Where a back-support frame pivots on its hip belt, a metal flange of 24 mm diameter sits in a 26 mm hole through the belt's 4 mm padding, right over the wearer's hip bone. Design what lies between that pivot and the hip, centred on the hole and fixed to the padding's inner face, which extends about 45 mm below the centre and further above. The support's force acts fore and aft on the pivot, so only the snugness of the belt presses inward; it is worn over work clothes for a whole shift, gets sweaty, and is washed with the belt. Make 600 a year.

A hard flange over a bone needs soft material that bridges the hole and spreads the belt's pressure beyond it. Foam 8 mm thick does this, twice the thickness of the padding that it lies on.

The cushion is 64 mm square with 28 mm corners, so it is nearly round and has no points to curl or rub. Over the 26 mm hole it leaves 19 mm of foam on every side, which gives the glue a broad ring on the padding. It reaches 32 mm below the pivot and stays inside the belt's edge.

It is flat, with one outline and no holes, so a steel-rule die cuts it from sheet in one stroke. The same piece fits either hip and any way round, and can't be mixed up at assembly. It is glued to the belt and comes off with it for washing; the foam and the glue must be tried in the wash.

CAD program (CadQuery, mm):

```python
"""Hip cushion. Lies between the pivot and the wearer's hip bone."""

import cadquery as cq

FOAM_T = 8
HIP_CUSHION_W = 64

cushion = (
    cq.Workplane("XY")
    .box(HIP_CUSHION_W, HIP_CUSHION_W, FOAM_T, centered=(True, True, False))
    .edges("|Z")
    .fillet(28)
)

result = cushion
```
